The last opening in a helium blimp's hull is at its tail, and this part closes it and carries the fill valve. Twelve a year.

Stations run forward from a point on the hull's axis 6 mm ahead of the tip of the tail's cone. The tail is a cone of 28° half angle, 62 mm in radius at station 110, where the hull panels end. Four tapes, 15 mm wide and 0.25 mm thick, lie on the panels at 90° to each other and end there too. The valve has a conical flange that lies on the outside of this part from station 40 to 60, where the skin's radius goes from 24 to 35 mm. Fin fixings begin at station 150.

The joint to the hull is made from outside, with nothing behind it, and must hold helium. Lap the panels by at least 20 mm.

Because the joint is closed from outside with no anvil behind it, this piece is glued to the hull, and the lap has to be generous. It runs from station 40 to 135. That covers 25 mm of the panels' length, 28 mm along the slope, and stays 15 mm clear of the fin fixings.

A plain cone could be rolled from a flat blank, but it would need a seam of its own and would bridge the steps beside the tapes, where gas could creep out. Polyurethane film of the hull's kind, but 0.5 mm thick, is therefore stretched over a conical pad. The pad has about twice the area of the flat film clamped round its foot, 355 cm² against 177 cm², so the film thins to about the 0.25 mm drawn; the hull's own 0.25 mm film would end at about 0.12 mm. The pad has four ridges, so the film fits down on both sides of each tape.

The small end is trimmed open at a radius of 24 mm. The valve's flange gets a band 23 mm wide along the slope, and is welded on at the bench before the piece goes to the hull.

CAD program (CadQuery, mm):

```python
"""Tail disc. z points aft along the hull's axis from station 0, so a station is -z."""

import math
import cadquery as cq

NOSE_X = 5800
SLOPES = (90, 55, 25, 10, 3, -9, -28)
RADII = (170, 1200, 1800, 2200, 16600, 1750)
TAIL_X = 40
FILM = 0.25
SEAM_W = 15
GORE_X = 110
TAIL_DISC_X = 135


def sin(angle):
    return math.sin(math.radians(angle))


def cos(angle):
    return math.cos(math.radians(angle))


def skin(slope, off=0):
    """Station and radius where the hull has this slope, off outside its skin."""
    x, r = NOSE_X, 0
    for radius, a, b in zip(RADII, SLOPES, SLOPES[1:]):
        if slope < a:
            b = max(slope, b)
            x, r = x - radius * (sin(a) - sin(b)), r + radius * (cos(b) - cos(a))
    return x + off * sin(slope), r + off * cos(slope) * (slope < 90)


def slope_at(x):
    for radius, a, b in zip(RADII, SLOPES, SLOPES[1:]):
        if x >= skin(b)[0]:
            return math.degrees(math.asin(sin(a) - (skin(a)[0] - x) / radius))
    return SLOPES[-1]


def radius_at(x, off=0):
    slope = slope_at(x)
    x0, r0 = skin(slope, off)
    return r0 - (x - x0) * sin(slope) / cos(slope)


def over_tapes(start, off, length):
    """The cross of the four seam tapes, from their ends forward."""
    tape = (
        cq.Workplane("XY", origin=(0, 0, start + 4 * off))
        .rect(2 * RADII[0], SEAM_W + 8 * off)
        .extrude(-length)
    )
    return tape.union(tape.rotate((0, 0, 0), (0, 0, 1), 90))


def tail_cone(off, start, end):
    """The plain tail cone between two stations, its seam line midway between tapes."""
    cone = cq.Solid.makeCone(
        radius_at(end, off), radius_at(start, off), end - start, cq.Vector(0, 0, -end)
    )
    return cq.Workplane(obj=cone).rotate((0, 0, 0), (0, 0, 1), 45)


def tail_pad(off, start, end):
    """The tail cone between two stations, off outside its skin, with a ridge over each seam tape."""
    return (
        tail_cone(off + FILM, start, end)
        .intersect(over_tapes(-GORE_X, off, end))
        .union(tail_cone(off, start, end))
    )


result = tail_pad(FILM, TAIL_X, TAIL_DISC_X).cut(tail_pad(0, TAIL_X - 1, TAIL_DISC_X + 1))
```
